A camera head turns on a fixed spindle ahead of a crawler's nose. This part shields the joint and gives the nose something to hold the head by. Lengths are forward from the nose's face; radii are from the spindle's axis.

- Spindle: a 40 mm spigot passes back into the nose. Its flange, radius 29, lies from 4 to 8 mm, with four M3 threads at radius 25, on the diagonals. A 4 mm pin at radius 25, straight down, goes through into the nose.
- Turning hub: radius 27 from 10 to 29 mm, 37.5 on to 53.5, then 43.
- Lock: a lip 42 mm wide drops in from above, from 7 to 14.5 mm, down to 32.3 mm over the axis. It holds the head against 1,500 N forward.
- Grit must not pack inside; crews hose it out.
- Outside radius: 55 mm at most.
- Yearly need: 300.

Nearly every face is round, so this is a turned part in 6061-T6, drilled afterwards and anodised.

The rear wall is 4 mm thick and is screwed to the spindle's flange from behind, with sunk heads so that it sits flat on the nose. The ridge for the lock grows straight out of that wall, 7 mm long at radius 36. The 1,500 N therefore goes from screws to ridge, and never through the thin part under the groove, which is 2.5 mm. The screws don't share it evenly, for the lock bears only at the top, about 34 mm over the axis, and the wall pries on the flange's lower edge, 29 mm under it. The upper screws lie 46.7 mm from that edge and the lower ones 11.3 mm, so each upper screw takes 1,500 × 63 × 46.7 / (2 × (46.7² + 11.3²)), about 950 N. An M3 screw in A4-70 yields at about 2,250 N, so they hold.

The groove is 8 mm wide at radius 32. Ahead of it the shell reaches 52 mm forward at radius 47.5, tapering to 45 at its mouth, with 5 mm of space round the hub and 1.5 mm to its ring. Five 6 mm holes in the web behind that space, one at the bottom and two up each side, drain it and let a hose flush it. The top is left to the lock.

Round the hub's rear end the space is only 2.5 mm wide and 11 mm deep, it ends blind at the spindle's flange, and none of the five holes reaches it, so grit would pack there. Three 4 mm holes therefore go radially through the groove's floor, 10 mm from the nose's face: one at the bottom and one 50° up each side. There they open right up to the flange; 2 mm further forward they would leave a pocket behind them. They take 12 mm out of a floor that is 193 mm round, and the 1,500 N doesn't pass through it.

The model, in CadQuery:

```python
"""Collar. Its z runs backward from the head's tilt axis, so the nose's face lies at z = 165 and forward is -z; its y is down."""

from math import cos, hypot, radians, sin
import cadquery as cq

CLEAR = {2: 2.4, 2.5: 2.9, 3: 3.4, 4: 4.5, 5: 5.5}
EDGE = 0.3
LEAD = 0.5
TILT_Y = -221
NOSE_Y = -56
SPIGOT_D = 40
KEY_PIN_D = 4
KEY_PIN_R = 25
COLLAR_R, COLLAR_U0, COLLAR_CONE_U, COLLAR_U1 = 47.5, 113, 122, 150
NOSE_U = NOSE_Y - TILT_Y
GROOVE_R, RIDGE_U, FLANGE_U, COLLAR_SINK = 32, 158, (157, 161), 1.75
DRAIN_D, DRAIN_R = 6, 39.4  # they drain the collar and let a hose flush it
DRAINS = [(DRAIN_R * sin(radians(a)), DRAIN_R * cos(radians(a))) for a in range(-100, 101, 50)]
FLUSH_D, FLUSH_ANGLES = 4, (-50, 0, 50)  # through the groove's floor, to clear the blind space ahead of the spindle's flange
COLLAR = [(42.5, COLLAR_U0, LEAD), (45, COLLAR_U0), (COLLAR_R, COLLAR_CONE_U), (COLLAR_R, COLLAR_U1, 1), (GROOVE_R, COLLAR_U1), (GROOVE_R, RIDGE_U),
          (36, RIDGE_U), (36, NOSE_U, LEAD), (SPIGOT_D / 2, NOSE_U), (SPIGOT_D / 2, FLANGE_U[1], EDGE), (29.5, FLANGE_U[1]), (29.5, 146, LEAD), (42.5, 146)]
COLLAR_SCREWS = [(25 * cos(radians(a)), 25 * sin(radians(a))) for a in (45, 135, 225, 315)]


def corners(section):
    """The section's points, with its chamfers worked out."""
    points = []
    for before, here, after in zip(section[-1:] + section, section, section[1:] + section[:1]):
        if len(here) == 2:
            points.append(here)
            continue
        for other in (before, after):
            step = here[2] / hypot(other[0] - here[0], other[1] - here[1])
            points.append((here[0] + (other[0] - here[0]) * step, here[1] + (other[1] - here[1]) * step))
    return points


nose = cq.Workplane("XY", origin=(0, 0, NOSE_U))
shoulder = cq.Workplane("XY", origin=(0, 0, COLLAR_U1))

part = (
    cq.Workplane("XZ")
    .polyline(corners(COLLAR)).close()
    .revolve(360, (0, 0, 0), (0, 1, 0))
    .copyWorkplane(nose)
    .pushPoints(COLLAR_SCREWS)
    .cskHole(CLEAR[3], CLEAR[3] + 2 * COLLAR_SINK, 90, depth=NOSE_U - FLANGE_U[1])
    .copyWorkplane(nose)
    .pushPoints([(0, KEY_PIN_R)])
    .hole(KEY_PIN_D + 0.1, NOSE_U - FLANGE_U[1])
    .copyWorkplane(shoulder)
    .pushPoints(DRAINS)
    .hole(DRAIN_D, 5)
)

flush = (
    cq.Workplane("XZ", origin=(0, GROOVE_R + 1, FLANGE_U[0] - FLUSH_D / 2))
    .circle(FLUSH_D / 2)
    .extrude(4)
)
for a in FLUSH_ANGLES:
    part = part.cut(flush.rotate((0, 0, 0), (0, 0, 1), a))

result = part
```
